- Moving plate of a motor's holding brake: springs push it onto a friction lining, and a magnet pulls it off by 0.3.
- Datum: shaft axis; angles from the brake's x axis.
- Magnet: inner pole out to 60 diameter, coil from 60 to 84, outer pole beyond. The plate must carry the inner pole's flux.
- Lining: 62 to 92 diameter; 1,070 N, 16.5 N m.
- Guides: four pins 9.03 at radius 51, at -15°, 75°, 165° and 255°; they take the torque.
- Six springs, 10 across, at radius 49.5, every 60° from 0°.
- Two M5 release studs at radius 51, ±90°; up to 1.9 kN each.
- M3 screws pass at radius 51, at 25°, 135°, 205° and 315°; leads at 41° and 105° in lanes 8 wide.
- Housing bore 115; hub 39 across inside.
- 1,500 a year.

The plate is part of a magnetic circuit, so it is mild steel, S235, which carries flux well and lets go when the current stops.

The flux settles the thickness. With a bore of 42, which clears the hub, the inner pole faces 1,442 mm² of plate. That flux spreads outward through a ring 60 across; at 7.6 thick the ring has π × 60 × 7.6 = 1,433 mm², so neither chokes the other.

Four notches 9.3 wide straddle the pins with 0.27 of play. The lead lanes are open notches too. The outside, 113, stays 1 a side clear of the bore, so only the pins guide.

The blank is laser cut. Holes of 4 for the passing screws and the M5 threads are drilled in a jig, and both faces are ground, as one meets the lining and the other the pole. Blackening protects it without adding to the gap.

CAD program (build123d, mm):

```python
"""Armature."""

import math
from build123d import *

DUCT_ANGLE = 154
LEVER_ANGLE = 49  # the brake's own x axis points at the release rod
PLATE_SCREW_ANGLES = (25, 135, 205, 315)
PLATE_SCREW_WAY = 4
ARMATURE_D = 113
ARMATURE_BORE = 42
ARMATURE_T = 7.6
BRAKE_R = 51  # screws, studs, ducts
BRAKE_SCREW_ANGLE = -15
NOTCH_W = 9.3
LEAD_NOTCH_W = 8
STUD_D = 5
LEAD_ANGLE = 90 - LEVER_ANGLE  # straight up, in the brake's frame
HANGING = (Align.CENTER, Align.CENTER, Align.MAX)


def polar(r, degrees):
    return r * math.cos(math.radians(degrees)), r * math.sin(math.radians(degrees))


def hole(d, depth):
    Cylinder(d / 2, depth, align=HANGING, mode=Mode.SUBTRACT)


LEAD_NOTCHES = [(LEAD_ANGLE, LEAD_NOTCH_W), (DUCT_ANGLE - LEVER_ANGLE, LEAD_NOTCH_W)]
STUDS = [(0, BRAKE_R), (0, -BRAKE_R)]
PLATE_SCREWS = [polar(BRAKE_R, angle) for angle in PLATE_SCREW_ANGLES]


def notched_ring(bore, outside, notches):
    """A ring with round-ended notches in its rim, each by its angle and width."""
    with BuildSketch() as ring:
        Circle(outside / 2)
        Circle(bore / 2, mode=Mode.SUBTRACT)
        for angle, width in notches:
            with PolarLocations(BRAKE_R + width, 1, start_angle=angle):
                SlotCenterToCenter(2 * width, width, mode=Mode.SUBTRACT)
        fillet([v for v in ring.vertices() if abs(math.hypot(v.X, v.Y) - outside / 2) < 0.01 and abs(v.Y) > 0.01], 1.5)
    return ring.sketch


guides = [(BRAKE_SCREW_ANGLE + 90 * k, NOTCH_W) for k in range(4)]
with BuildPart() as armature:
    extrude(notched_ring(ARMATURE_BORE, ARMATURE_D, guides + LEAD_NOTCHES), amount=ARMATURE_T, dir=(0, 0, 1))
    with Locations(*[(x, y, ARMATURE_T) for x, y in STUDS]):
        hole(STUD_D, ARMATURE_T)
    with Locations(*[(x, y, ARMATURE_T) for x, y in PLATE_SCREWS]):
        hole(PLATE_SCREW_WAY, ARMATURE_T)

result = armature.part
```
